The needle closes a canner's steam pipe under a hanging weight of up to 77 g, lifting and reseating all through cooking in steam at 121 °C. Its datum is the underside of the weight's top web, which is 3 mm thick with a 4.2 mm hole and lies at the end of a 9 mm socket; above the web come a 0.5 mm washer and a knob tapped M4 for 6 mm, which clamp the needle in place. The pipe's mouth is a sharp-edged 3 mm bore, and it must meet the needle 3 to 4 mm below the datum, so that the weight hangs clear of the pipe's hexagon; 100,000 needles are needed a year.

A cone finds the centre of the bore each time it drops, which a flat or a loose ball under a rocking weight would do less surely or with an extra piece. Half the cone's angle is 40°, blunt enough not to wedge deep in the mouth.

- **Contact:** the cone meets the 3 mm edge 3.3 mm below the web. Its 1 mm tip reaches 1.2 mm into the bore.
- **Collar:** 6.5 mm across and 1.2 mm thick. It bears on the web round the 4.2 mm hole and enters the 9 mm socket freely.
- **Shank:** M4 and 8.5 mm long. Web and washer take 3.5 mm, so 5 mm engage in the knob without touching the bottom of its thread.

At this volume I cold head the piece from stainless 304 wire and roll the thread. The shape has no undercut, so it needs no turning, and passivating follows.

The part in OpenSCAD (millimetres):

```openscad
// Regulator needle.

$fn = 96;

needle_d = 4;  // M4 for a DIN 319 E knob
needle_l = 8.5;
cone_d = 6.5;
cone_land = 1.2;
cone_tip = 1;
cone_angle = 40;
cone_h = (cone_d - cone_tip) / 2 / tan(cone_angle);

// Half section, revolved about Z
module needle() {
    rotate_extrude()
        polygon([
            [0, needle_l],
            [needle_d / 2, needle_l],
            [needle_d / 2, 0],
            [cone_d / 2, 0],
            [cone_d / 2, -cone_land],
            [cone_tip / 2, -cone_land - cone_h],
            [0, -cone_land - cone_h]
        ]);
}

needle();
```
